A welded box beam presses sheet along 3100 mm with 135 kN, and because its front plate slopes at 50°, that upward push also tries to bow it forward or back; this part has to stiffen it, above all in the middle. It is attached to the box's upright back, which lies 420 mm behind the bend line, and to the floor plate, whose top is 93 mm above the blade's edge and which reaches 430 mm back. Formed edges up to 78 mm high stand on the table under the shut beam, so nothing may hang lower than that; 60 are needed a year, and the whole machine has to stay under a crane limit of 5 t.

Stiffness against bowing forward or back needs steel far to the rear. I lay a 40 mm plate flat behind the box, 180 mm wide, so that it reaches 600 mm behind the bend line. It rests on the floor plate's ledge, with its underside 93 mm above the blade's edge. Hung under the 78 mm floor instead, it would leave only 78 - 40 = 38 mm for standing edges.

The bending is greatest in the middle and fades toward the ends. The full width therefore runs for 1800 mm, then tapers over 450 mm at each end to a 12 mm toe, 2700 mm overall. The tapers lead the force into the weld gradually, where a square end would load the weld's last few millimetres. They also save about 24 kg.

It is S355, like any plate welded into such a box, and flame cut, which suits this thickness and 60 a year.

CAD program (OpenSCAD, mm):

```openscad
// Clamp beam keel. Behind the box's back, on the floor plate's ledge, clear of the flanges that stand on the table; it also keeps the sloping section from bowing forward or back.
// x = 0 is the beam's middle, y = 0 the rear face of the box's back, 420 behind the bend line, and z = 0 the floor plate's top, 93 above the blade's edge; y runs to the rear.

$fn = 96;

CHORD_H = 60;
KEEL_W = 180;
KEEL_H = 40;
CHORD_HALF = 1350;
CHORD_RAMP = 150;
CHORD_TOE = 12;

// A bar that stiffens the beam where the sheet bends it most; its ends run out in ramps.
module chord_outline(high) {
    top_half = CHORD_HALF - CHORD_RAMP * high / CHORD_H;
    polygon([
        [-CHORD_HALF, 0],
        [CHORD_HALF, 0],
        [CHORD_HALF, CHORD_TOE],
        [top_half, high],
        [-top_half, high],
        [-CHORD_HALF, CHORD_TOE]
    ]);
}

linear_extrude(height = KEEL_H)
    chord_outline(KEEL_W);
```
